We need a levelling foot for a floor-standing machine of about 980 kg. Four M20 jack screws come down through its base, and each stands in one foot on the workshop floor.

Take the floor as datum. The screw's flat end, 19 mm across inside its chamfer, sits 27 mm up when the machine is level. The underside of the base is at 80 mm. The foot must keep the screw from sliding off sideways, yet come away freely, because feet are shipped loose.

On an uneven floor two diagonal feet can carry nearly everything, so design for 6 kN on one. Keep the pressure on the concrete below 1.5 MPa. The floor gets wet at times. We use 100 a year.

The floor pressure sets the diameter. At 88 mm the foot covers 6,080 mm², so 6 kN gives 1.0 MPa.

The screw stands in a socket 8 mm deep whose floor is 27 mm up, which makes the foot 35 mm high. The socket is 20.5 mm wide, so an M20 screw drops in with 0.25 mm all round and lifts out again. A 1 mm chamfer leads it in. The screw's end presses on 284 mm² with 21 MPa, far below the yield of 6061-T6.

From a 3 mm rim the top rises as a cone to a 56 mm neck. The metal is then thickest where the overhanging rim bends most, and an 8 mm radius blends cone and neck.

All of it is round, so it is turned and parted from bar, then tumbled and anodised against the wet floor.

The model, in build123d:

```python
"""Foot."""

from build123d import *

LEAD_IN = -1
FOOT_D, FOOT_TOP, FOOT_H, FOOT_RIM, FOOT_SKIRT, FOOT_SOCKET, FOOT_BLEND = 88, 56, 35, 3, 16, 8, 8
JACK_SCREW = 20


def outline(points, plane=Plane.XY, radius=0):
    """A closed sketch through points (u, v) or (u, v, radius); a negative radius is a chamfer."""
    with BuildSketch(plane) as sketch:
        Polygon(*[point[:2] for point in points], align=None)
        for point in points:
            if size := (point[2] if len(point) > 2 else radius):
                corner = sketch.vertices().sort_by_distance((*point[:2], 0))[0]
                fillet(corner, size) if size > 0 else chamfer(corner, -size)
    return sketch.sketch


def turned(*points, mode=Mode.ADD):
    """Revolves a section given as (diameter, z) or (diameter, z, radius)."""
    revolve(outline([(d / 2, *rest) for d, *rest in points], Plane.XZ), Axis.Z, mode=mode)


socket, floor = JACK_SCREW + 0.5, FOOT_H - FOOT_SOCKET
with BuildPart() as foot:
    turned((0, 0), (FOOT_D, 0), (FOOT_D, FOOT_RIM), (FOOT_TOP, FOOT_SKIRT, FOOT_BLEND), (FOOT_TOP, FOOT_H, LEAD_IN),
           (socket, FOOT_H, LEAD_IN), (socket, floor), (0, floor))

result = foot.part
```
